An optical ferrule must stay on its seat while a mating plug pushes it back with up to 11.8 N, and a spring behind it, one per module or 50,000 a year, provides the preload. Taking the ferrule's axis and the rear face of its pin keeper as datum, the spring presses on two ears 2.9 to 3.5 mm off centre and 0.5 mm above and below the axis, and is backed by two ribs 0.57 mm behind, from 3.7 mm off centre outward. It is pushed in from above after the fibres are in place; these leave through the middle and bow downward, pin heads reach 2.65 mm off centre, the floor is 2.6 mm below the axis and the roof 4.3 mm above it.

With only 0.57 mm between ears and ribs, a coil spring has no room. A leaf of 0.3 mm spring steel 301 fits, blanked and then bent on a multi-slide.

It is an upside-down U, so it can straddle fibres and pins from above. The slot is 5.8 mm wide, 0.25 mm clear of the pin heads. Its upper corners are rounded at 1.5 mm, because the stress peaks there.

Two wings lean back by 5 degrees as fitted and touch the ribs 6.8 mm off centre. A clip formed to that angle would not press at all, so they are formed to 12 degrees, which gives the preload, and the model shows them in this free shape. From the bend, 3.7 mm off centre, the tips are then sprung forward by 3.1 x (tan 12° - tan 5°) = 0.39 mm. At 10 N a wing, with a lever of 3.3 mm from the ear's edge, the 2.6 x 0.3 mm crown over the slot gives 0.28 mm of this, and wings and legs some 0.1 mm. So I estimate 20 N, to be tested. The crown then bears 33 Nmm or 850 MPa, which calls for full-hard 301, with a yield of 965 MPa. Forming them to 9 degrees would be too little: it springs the tips by only 0.22 mm, for some 11 N, and the plug's 11.8 N would push the ferrule off its seat. The wings taper to 1.4 mm at their tips, centred on the axis, so the push does not tip the ferrule.

A harder push flattens the wings after 0.27 mm, and the ribs then take it directly. That takes over 30 N and overstrains the crown, so a clip pushed flat must be replaced. The top ends 0.1 mm under the roof, so the clip cannot climb out.

The model, in CadQuery:

```python
"""Backing clip, drawn free; once fitted, the ribs hold its wings at 5 degrees."""

from math import cos, radians, sin, tan
import cadquery as cq

HALF = 18.35 / 2
AXIS_Z = 5.9
COLLAR_H = 3.0
CLIP_T = 0.3
CLIP_R = 1.2
CLIP_SLOT = 2.9
CLIP_BEND = 3.7
CLIP_HALF = 6.8
CLIP_TIP = 0.7
CLIP_FREE = 12
CLIP_SLOT_R = 1.5
EDGE_R = 0.3
CORNER_R = 0.5
PLAY = 0.1
GAP = 0.2
FLOOR_Z = 3.3
ROOF_Z = 10.2
CLIP_SIDE = [(ROOF_Z - PLAY - AXIS_Z, CLIP_BEND + CORNER_R, 0.5), (CLIP_TIP, CLIP_HALF, 0.3), (-CLIP_TIP, CLIP_HALF, 0.3), (FLOOR_Z + GAP - AXIS_Z, CLIP_BEND + CORNER_R, 0.3),
             (FLOOR_Z + GAP - AXIS_Z, CLIP_SLOT + EDGE_R, 0.2), (-COLLAR_H / 2, CLIP_SLOT, 0.5), (COLLAR_H / 2 + PLAY, CLIP_SLOT, CLIP_SLOT_R)]


def both_sides(half):
    """A closed outline from its half on the +y side."""
    return [*half, *[(x, -y, *r) for x, y, *r in reversed(half)]]


def profile(points, plane):
    """A prism, HALF to each side of the plane, through points (u, v, corner radius)."""
    base = cq.Workplane(plane).workplane(offset=-HALF)
    body = base.polyline([p[:2] for p in points]).close().extrude(2 * HALF)
    for u, v, r in points:
        middle = base.plane.toWorldCoords((u, v, HALF)).toTuple()
        body = body.edges(cq.selectors.NearestToPointSelector(middle)).fillet(r)
    return body


def on_bend(radius, angle):
    """The point of the bend at a radius, an angle past its start."""
    return (CLIP_T + CLIP_R - radius * cos(angle), bend_y + radius * sin(angle))


# leaf spring, its front at x = 0; straddles fibres and pins, and keeps the ferrule on its seat with 20 N against the plug's 11.8
lean = radians(CLIP_FREE)
wing_x = CLIP_T / 2 + (HALF - CLIP_BEND) * tan(lean)
wing_t = CLIP_T / cos(lean)  # thickness of the leaning wing along x
bend_y = CLIP_BEND - (CLIP_R + CLIP_T / 2) * tan(lean / 2)  # where the bend starts

clip = (
    cq.Workplane("XY")
    .workplane(offset=-HALF)
    .moveTo(0, 0)
    .lineTo(0, bend_y)
    .threePointArc(on_bend(CLIP_R + CLIP_T, lean / 2), on_bend(CLIP_R + CLIP_T, lean))
    .lineTo(wing_x - wing_t / 2, HALF)
    .lineTo(wing_x + wing_t / 2, HALF)
    .lineTo(*on_bend(CLIP_R, lean))
    .threePointArc(on_bend(CLIP_R, lean / 2), (CLIP_T, bend_y))
    .lineTo(CLIP_T, 0)
    .close()
    .extrude(2 * HALF)
    .mirror("XZ", union=True)
)
clip = clip.intersect(profile([(y, z, r) for z, y, r in both_sides(CLIP_SIDE)], "YZ"))

result = clip
```
